Each of the two fixed wings of a small underwater vehicle should give about 0.35 N of lift at 0.9 m/s and 6° of pitch, up or down alike, and survive a 100 N vertical knock at its tip. It enters a slot in the nylon hull, level with the axis, 41.4 mm long and 4.1 mm high, from 308.8 to 350.2 mm behind the nose; the nylon reaches from 34.2 to 41 mm off the axis and stands 48 MPa, and a 2 mm steel pin runs fore and aft through the root 36.3 mm off the axis. The tip may reach 150 mm from the axis, the water is salt and near freezing, and ten wings are needed a year.

The knock decides the material. With the tip 128 mm from the axis, the blade's worst section lies about 23 mm in from the tip, or 25 along the swept blade, where 2.5 N·m on 11.4 mm³ gives 220 MPa. Nylon would snap; 6061-T6 stands 240. Hard anodising protects it from the sea.

The chord falls from 41 to 5.5 mm and the thickness from 4.6 to 2.6. The leading edge sweeps back 33°, so lines slide off. About 2,000 mm² of blade gives the lift.

The tongue fills the slot's whole length, 3.7 mm thick and 6.6 deep, with 0.2 mm all round for epoxy. The knock then presses on the nylon with 30 MPa. A 2.1 mm hole takes the pin.

The section is symmetric, so it lifts equally both ways and the same piece serves port and starboard. It is milled from plate, a side at a time. The trailing edge stays 0.9 mm thick.

The model, in CadQuery:

```python
"""Wing. Starboard as built; its section is symmetric, so it serves to port too."""

import cadquery as cq

HULL_R = 41
WING_ROOT, WING_TIP = (HULL_R, 309, 350, 4.6), (128, 365, 370.5, 2.6)  # y, leading edge, trailing edge, thickness
TONGUE_FROM, TONGUE_TO, TONGUE_T, TONGUE_FOOT = *WING_ROOT[1:3], 3.7, 34.4
ROOT_PIN_D = 2
ROOT_PIN_R = 36.3


def foil(y, lead, trail, t):
    """A symmetric wing section at y, with a blunt trailing edge."""
    chord, half, land = trail - lead, t / 2, 0.45
    side = [(lead + chord * u, land + (half - land) * v) for u, v in ((0.3, 1), (0.6, 0.76), (1, 0))]
    return (
        cq.Workplane("XZ", origin=(0, y, 0))
        .moveTo(*side[0])
        .ellipseArc(0.3 * chord, half, 90, 180)
        .ellipseArc(0.3 * chord, half, 180, 270)
        .spline([(x, -z) for x, z in side], tangents=[(1, 0), (chord * 0.4, half - land)])
        .lineTo(*side[-1])
        .spline(side[::-1], tangents=[(-chord * 0.4, half - land), (-1, 0)])
        .wire()
        .val()
    )


def wing_blade():
    return cq.Workplane(obj=cq.Solid.makeLoft([foil(*WING_ROOT), foil(*WING_TIP)]))


tongue = cq.Workplane("XY", origin=(TONGUE_FROM, TONGUE_FOOT, 0)).box(
    TONGUE_TO - TONGUE_FROM, HULL_R - TONGUE_FOOT, TONGUE_T, centered=(False, False, True)
)
pin_hole = (
    cq.Workplane("YZ", origin=(TONGUE_TO, ROOT_PIN_R, 0))
    .circle((ROOT_PIN_D + 0.1) / 2)
    .extrude(TONGUE_FROM - TONGUE_TO)
)

result = wing_blade().union(tongue).cut(pin_hole)
```
